- Needed: 20 a year, for hollow rotary joints in a walking machine.
- The part ties a central tube to the joint's output so that both turn as one, centres the driven plate, and keeps dust out of the hollow.
- Datum: the output face, positive outward, all on one axis.
- Output: a recess 67 mm across and 5 mm deep. Its floor is a ledge with a 62.8 mm opening.
- Behind the ledge, the end of a spinning shaft stands at -6 mm. Its end face spans diameters 52 to 62 mm. It must not be touched.
- Driven plate: lies on the output face in half of the joints, 16 mm thick, with a 67 mm bore.
- Tube: 14 mm outside, 174 mm long, ending at +4 mm. A bearing near its far end centres it.
- Loads: screws elsewhere carry the joint's torque. This part only locates, and turns the tube against slight bearing drag.

A plain thick disc does all three jobs. I turn it from 6061-T6 bar: the loads are slight, and turning bore and rim in one setting keeps tube and output on one axis.

The rim is 66.96 mm, which leaves 0.04 mm of play in recess and plate. The disc is 9 mm long: 5 mm fills the recess, and 4 mm stands out to centre the plate. Its inner face rests on the ledge, 1 mm clear of the spinning shaft. In the recess the rim is bonded, since with play alone the disc would turn loose. The adhesive goes on sparingly, so that none reaches the shaft, and the 4 mm that centre the plate stay dry.

The bore is 14.05 mm. The 0.05 mm round the tube takes adhesive. Between its chamfers the bore is 8 mm long, so by itself it would let the tube lean by 0.05 mm in 8 mm, or about 1 mm at the far end. Both bonds therefore cure with that end in its bearing, which holds the tube square.

The web between bore and rim stays solid, since any opening would let dust into the hollow. At about 80 g there is little to gain from lightening it. All edges have 0.5 mm chamfers, which lead the disc into its seats.

CAD program (CadQuery, mm):

```python
"""Tube collar 45. The output face, from which the brief counts, lies on z = 32."""

import cadquery as cq

PLAY = 0.04  # a pilot in its bore, on the diameter
BOND = 0.05  # a bonded seat

out_z = 32
shaft = 62
TUBE = (14, 11)

seat, rim, low, top = (TUBE[0] + BOND) / 2, (shaft + 5 - PLAY) / 2, out_z - 5, out_z + 4

# a turned piece, with a lead-in on each square outside corner
collar = (
    cq.Workplane("XY", origin=(0, 0, low))
    .circle(rim)
    .circle(seat)
    .extrude(top - low)
    .faces("|Z")
    .edges()
    .chamfer(0.5)
)

result = collar
```
